On the roof of a driverless warehouse truck, two posts carry a frame with the control cabinet and navigation sensors, and this part joins a post to the roof. The post is a hollow section, 100 long in the direction of travel, 60 wide and 4 thick, and is welded on top at the centre. The roof is 20 mm plate with four tapped M12 holes, at ±35 along the truck and ±58 across it. Each post bears 50 kg that hangs 450 behind it, and floor joints double that to about 450 N m. The frame must come off in one piece for service. 300 are needed a year, for dry indoor use.

The overhanging cabinet pulls up on the two front bolts. Across a spacing of 70 mm, 450 N m is 6.4 kN, or 3.2 kN each. The bolts stand 28 outside the post's wall, so each bends its corner of the plate with 90 N m. Over half the plate's length, 55 mm, a thickness of 12 gives 68 MPa. At 6 mm it would be about 270, beyond the yield of S235.

The plate is 110 x 160. Lengthwise it stands out 5 from the post, room for a fillet weld. Across the truck it reaches 22 beyond the bolts, and the heads stay 19 clear of the post, so a key fits straight down.

Holes of 13.5 let two feet on one welded frame find eight threads. The corners are rounded to 8. It is cut from plain plate, welded to the post and painted with the frame.

The model, in CadQuery:

```python
"""Post foot."""

import cadquery as cq

CLEAR = {3: 3.4, 4: 4.5, 5: 5.5, 6: 6.6, 8: 9, 10: 11, 12: 13.5, 16: 17.5, 20: 22}  # clearance holes, ISO 273
POST = (100, 60, 4)
POST_FOOT_T = 12
POST_BOLTS = (70, 116)

foot = (
    cq.Workplane("XY")
    .box(POST[0] + 10, 160, POST_FOOT_T, centered=(True, True, False))
    .edges("|Z")
    .fillet(8)
    .faces(">Z")
    .workplane(origin=(0, 0, POST_FOOT_T))
    .rarray(*POST_BOLTS, 2, 2)
    .hole(CLEAR[12])
)

result = foot
```
